Lifting in this robot is done by a pair of plates that slide forward 100 mm and so raise a cross shaft. Design the plate; both sides use the same one, 400 a year.

Datum, with the slide fully forward: X from the robot's centre, Z from the base surface. The shaft carries a roller of 35 diameter, 14 wide. Seen from the plate, the roller must be at (99.8, 29.5) when lowered and at (-6.6, 79.5) when raised.

The plate bolts to the ends of two cross bars, 12 thick, centred at Z 30. They have M6 threads at X -19 and 134 and tight 6 mm dowels at X -41 and 156. From the bar ends there are 19 to the scissor's arms.

The roller presses with 2.4 kN, or twice that if the load stands right over one side. It must also be pulled down positively. The plate must not touch the base.

Pulling down as well as pushing up calls for a closed slot, not an open ramp. The two roller positions give it a slope of 25 degrees. It is 35.2 wide, 0.2 more than the roller, and runs 2 past each end position so that the slot never acts as a stop.

The contact decides the material. On a 12 mm thick flank, 4.7 kN gives a pressure of about 900 MPa, which would dent mild steel. I use 42CrMo4, laser-cut to outline, with the slot milled and its flanks induction-hardened.

The plate clears the base by 3. That leaves about 8 mm of steel under the slot's low end. Above, the outline follows the slope down to save weight.

The dowels carry the thrust in shear. Their holes are 6.02, so the plate slides on by hand, while the screws in 6.6 holes only clamp.

The model, in OpenSCAD:

```openscad
/*
Cam plate, with the slide fully forward.

X is the brief's X. The brief's Z is drawn along Y and counted from the floor, so the base surface is at Y 285; the thickness runs along Z.
*/

$fn = 192;
eps = 0.01;

SIDES = [-1, 1];  // rear bar, front bar
CLEAR_6 = 6.6;
DECK_T = 5;
DECK_TOP = 280;
BLADE_H = 112;
BLADE_TOP = 562;
LIFT = 100;
STROKE = 100;
BASE_TOP = DECK_TOP + DECK_T;
CARRIER_T = 6;
CARRIER_TOP = BLADE_TOP - BLADE_H;
CARRIER_Z = CARRIER_TOP - CARRIER_T;
BLOCK_AXIS = 20;
ARM_L = 540;
CAM_ROLLER = [20, 35, 14];
ROLLER_PLAY = 0.2;
LOW_Z = BASE_TOP + BLOCK_AXIS;
HIGH_Z = CARRIER_Z - BLOCK_AXIS;
ARM_UP = asin((HIGH_Z - LOW_Z) / ARM_L);
ARM_DOWN = asin((HIGH_Z - LOW_Z - LIFT) / ARM_L);
FIXED_X = -ARM_L / 2;
FREE_X = FIXED_X + ARM_L * cos(ARM_UP);
FREE_X_DOWN = FIXED_X + ARM_L * cos(ARM_DOWN);
CROSSING = [(FIXED_X + FREE_X) / 2, (LOW_Z + HIGH_Z) / 2];
CAM_LOW = [(FIXED_X + FREE_X_DOWN) / 2 + STROKE, CROSSING[1] - LIFT / 2];
CAM_T = 12;
CAM_X = [-50, 165];
CAM_FOOT = BASE_TOP + 3;
CAM_RIM = 33;
RAIL_H = 24;
BAR_T = 12;
BAR_X = [-30, 145];
BAR_SCREW_X = 11;
DOWEL_FREE = 6.02;
BAR_Z = BASE_TOP + RAIL_H;
PUSH_Z = BAR_Z + BAR_T / 2;

CAM_SCREWS = [for (i = [0, 1]) [BAR_X[i] - SIDES[i] * BAR_SCREW_X, PUSH_Z]];
CAM_DOWELS = [for (i = [0, 1]) [BAR_X[i] + SIDES[i] * BAR_SCREW_X, PUSH_Z]];  // they carry the load in shear
CAM_SLOPE = atan2(CAM_LOW[1] - CROSSING[1], CAM_LOW[0] - CROSSING[0]);

function xy(p) = [p[0], p[1]];
function unit(v) = v / norm(v);

// The arc that rounds corner p of a convex, counterclockwise polygon.
function corner(before, p, after, r) =
    let (
        u = unit(before - p),
        v = unit(after - p),
        half = acos(u * v) / 2,
        centre = p + unit(u + v) * r / sin(half),
        first = p + u * r / tan(half) - centre,
        start = atan2(first[1], first[0]),
        turn = 180 - 2 * half,
        steps = ceil($fn * turn / 360)
    )
    [for (i = [0 : steps])
        let (a = start + turn * i / steps)
        centre + r * [cos(a), sin(a)]];

// A polygon with rounded corners; a point's third number is its own radius.
module outline(points) {
    n = len(points);
    polygon([
        for (i = [0 : n - 1])
            each corner(xy(points[(i + n - 1) % n]), xy(points[i]), xy(points[(i + 1) % n]), points[i][2])
    ]);
}

module slot(length, width, at = [0, 0], angle = 0) {
    translate(at)
        rotate(angle)
            hull()
                for (e = SIDES)
                    translate([e * (length - width) / 2, 0])
                        circle(d = width);
}

module holes(points, d, depth) {
    for (p = points)
        translate([p[0], p[1], -eps])
            cylinder(d = d, h = depth + 2 * eps);
}

module cam_slot() {
    middle = (CROSSING + CAM_LOW) / 2;
    width = CAM_ROLLER[1] + ROLLER_PLAY;
    slot(norm(CAM_LOW - CROSSING) + 4 + width, width, middle, CAM_SLOPE);
}

module cam_plate() {
    top = CROSSING[1] + CAM_RIM + 2;
    toe = CAM_LOW[1] + CAM_RIM - 12;
    knee = CAM_X[1] - (top - toe) / tan(-CAM_SLOPE) - 12;
    difference() {
        linear_extrude(CAM_T)
            difference() {
                outline([
                    [CAM_X[0], CAM_FOOT, 6],
                    [CAM_X[1], CAM_FOOT, 6],
                    [CAM_X[1], toe, 10],
                    [knee, top, 40],
                    [CAM_X[0], top, 30]
                ]);
                cam_slot();
            }
        holes(CAM_SCREWS, CLEAR_6, CAM_T);
        holes(CAM_DOWELS, DOWEL_FREE, CAM_T);
    }
}

cam_plate();
```
